On a swing heat press, a steel column rises through a 3 mm sheet deck. This part surrounds the column's foot and holds a stop post upright. Heights are from the deck's top, radii from the column's axis.

- The column is 82 mm in diameter up to 50 mm high.
- The post is 12 mm thick and stands 22 to 34 mm to one side of the axis. Its upper part lies 44 to 58 mm forward. It needs holding up to a height of 50 mm.
- The head comes home against the post 70 mm up, at as much as 0.5 m/s at a grip 528 mm from the axis.
- A turning sleeve passes overhead at 52 mm. A bar on it sweeps everything outside radius 46 mm, down to 12 mm above the deck.
- Indoor use; visible, so tidy.
- 2,000 a year.

The post has to be held both at the deck and well above it, so the part is a low ring with a tall neck. I turn and bore it from thick S235 tube, which welds readily to deck and post, and powder coat it with the frame.

The ring is 108 mm across and 10 mm high, which spreads the stop's jolt over the thin deck and passes 2 mm under the sweeping bar. Its top edge has a 4 mm radius.

The neck is 86 mm across and reaches 50 mm, giving the post a long seam. It clears the bar by 3 mm at the side and the sleeve by 2 mm above. The 82.3 mm bore slips over the column. That leaves a neck wall of only 1.85 mm, so the seam there must be a light one.

CAD program (OpenSCAD, mm):

```openscad
// Foot flange.

$fn = 192;

DECK_TOP = 90;
COLUMN_D = 82;
COLUMN_FOOT_TOP = 140;
COLUMN_SEAT = COLUMN_D + 0.3;
RING_D = 108;
RING_H = 10;
RING_R = 4;
RING_NECK = 86;

neck_h = COLUMN_FOOT_TOP - DECK_TOP;
eps = 0.01;

module neck() {
    cylinder(d = RING_NECK, h = neck_h);
}

// disc with a rounded top rim
module ring() {
    rotate_extrude()
        hull() {
            square([RING_D / 2, RING_H - RING_R]);
            square([RING_D / 2 - RING_R, RING_H]);
            translate([RING_D / 2 - RING_R, RING_H - RING_R])
                circle(r = RING_R);
        }
}

difference() {
    union() {
        ring();
        neck();
    }
    translate([0, 0, -eps])
        cylinder(d = COLUMN_SEAT, h = neck_h + 2 * eps);
}
```
